A kitchen grinder with a black moulded body needs a visible skin that matches brushed-metal kettles and toasters and survives years of wiping. The body's outline has arcs of 42.5 mm radius behind, 61 on the flanks, 13.5 at the corners and 63.6 in front, 85 x 88 mm overall, and the crests of its crush ribs lie 0.2 mm inside that line; measured from the worktop, the skin has 120.2 mm between the base's rim at 4.5 and a brim at 124.7. It must clear a pocket lip in front, 40.4 mm wide with its lower edge at 106.7, and a cord hood at the rear, 12.5 mm wide and 12 mm high. It carries no load beyond the grip of a hand, should add under 80 g, and is made 300,000 times a year.

Stainless steel 304 gives a real brushed surface that wiping doesn't wear off. The body behind carries the loads, so 0.25 mm is enough: 276 mm round x 119.9 mm x 0.25 mm x 7.9 g/cm³ is about 65 g.

Brushed strip is notched flat, curved in a progressive die, closed on rolls and butt welded. The seam lies at the rear, out of sight. One thickness and large radii suit this route.

The inside lies 0.25 mm within the outline, so it presses 0.05 mm into each crush rib and sits without rattle or glue. The height of 119.9 mm leaves 0.3 mm of end play between rim and brim. The front notch is 41 mm wide at its foot, and it and the rear arch clear their neighbours by 0.3 mm, so neither cut edge has to fit tightly.

The part in FreeCAD (millimetres):

```python
"""Sleeve."""

from math import acos, asin, atan2, cos, degrees, hypot, radians, sin, tan
import FreeCAD as App
import Part
from FreeCAD import Vector

WALL = 2
REAR_R, FLANK_R, CORNER_R, FRONT_R, FRONT = 42.5, 61, 13.5, 63.6, 45.5
FLANK_X, FRONT_Y = REAR_R - FLANK_R, FRONT_R - FRONT
SPAN, TO_FLANK, TO_FRONT = hypot(FLANK_X, FRONT_Y), FLANK_R - CORNER_R, FRONT_R - CORNER_R
FLANK_ANGLE = degrees(acos((SPAN**2 + TO_FLANK**2 - TO_FRONT**2) / (2 * SPAN * TO_FLANK)) - atan2(FRONT_Y, -FLANK_X))
CORNER = (FLANK_X + TO_FLANK * cos(radians(FLANK_ANGLE)), -TO_FLANK * sin(radians(FLANK_ANGLE)))
FRONT_ANGLE = degrees(asin(CORNER[0] / TO_FRONT))
ARCS = [((0, FRONT_Y), FRONT_R, FRONT_ANGLE), (CORNER, CORNER_R, 90 - FRONT_ANGLE - FLANK_ANGLE), ((FLANK_X, 0), FLANK_R, FLANK_ANGLE), ((0, 0), REAR_R, 90)]
RIM = 4.5
HOOD_W, HOOD_H = 12.5, 12  # arch over the cord at the rear
SLEEVE_H = 119.9
BRIM = 1
SLEEVE_T = 0.25
END_PLAY = 0.3
NOTCH_PLAY = 0.3
POCKET_W, POCKET_H, POCKET_R = 36.4, 17, 7
LIP = 2
SHOULDER = RIM + SLEEVE_H + END_PLAY + BRIM
FLOOR = SHOULDER - POCKET_H
SLEEVE_Z = RIM + END_PLAY


def outline(grow=0):
    """Plan of the body, grown all round."""
    points = []
    start = -90
    for (x, y), radius, angle in ARCS:
        for a in (start + angle / 2, start + angle):
            points.append(Vector(x + (radius + grow) * cos(radians(a)), y + (radius + grow) * sin(radians(a)), SLEEVE_Z))
        start += angle
    # the front and rear arcs each run across the middle in one piece
    right = points[1:6]
    left = [Vector(-p.x, p.y, p.z) for p in reversed(right)]
    front, rear = Vector(0, -FRONT - grow, SLEEVE_Z), Vector(0, REAR_R + grow, SLEEVE_Z)
    loop = [front] + right + [rear] + left
    edges = [Part.Arc(loop[i - 1], loop[i], loop[i + 1]).toShape() for i in range(0, len(loop), 2)]
    return Part.Face(Part.Wire(edges))


def rounded_prism(profile, y, length, z, radius):
    """Profile in x and z, extruded from y towards the front, its edges at height z rounded."""
    points = [Vector(px, y, pz) for px, pz in profile]
    solid = Part.Face(Part.makePolygon(points + points[:1])).extrude(Vector(0, -length, 0))
    edges = [
        e
        for e in solid.Edges
        if abs(e.tangentAt(e.FirstParameter).y) > 0.9 and abs(e.CenterOfMass.z - z) < 1e-5
    ]
    return solid.makeFillet(radius, edges)


def arch(inset=0, end=REAR_R + 3):
    """The hood over the cord, or what lies this far inside it."""
    half, top = HOOD_W / 2 - inset, HOOD_H - inset
    profile = [(-half, 0), (half, 0), (half - 0.4, top), (0.4 - half, top)]
    return rounded_prism(profile, end, end - REAR_R + 3 * WALL, top, half - 1.5)


def pocket(grow=0):
    """The trigger's pocket, grown by this much."""
    half, low = POCKET_W / 2 + grow, FLOOR - grow
    flare = (SHOULDER - low) * tan(radians(1))
    profile = [(-half, low), (half, low), (half + flare, SHOULDER), (-half - flare, SHOULDER)]
    return rounded_prism(profile, -25, 45, low, POCKET_R + grow)


up = Vector(0, 0, SLEEVE_H)
result = (
    outline()
    .extrude(up)
    .cut(outline(-SLEEVE_T).extrude(up))
    .cut(pocket(LIP + NOTCH_PLAY))
    .cut(arch(-NOTCH_PLAY))
)
Part.show(result)
```
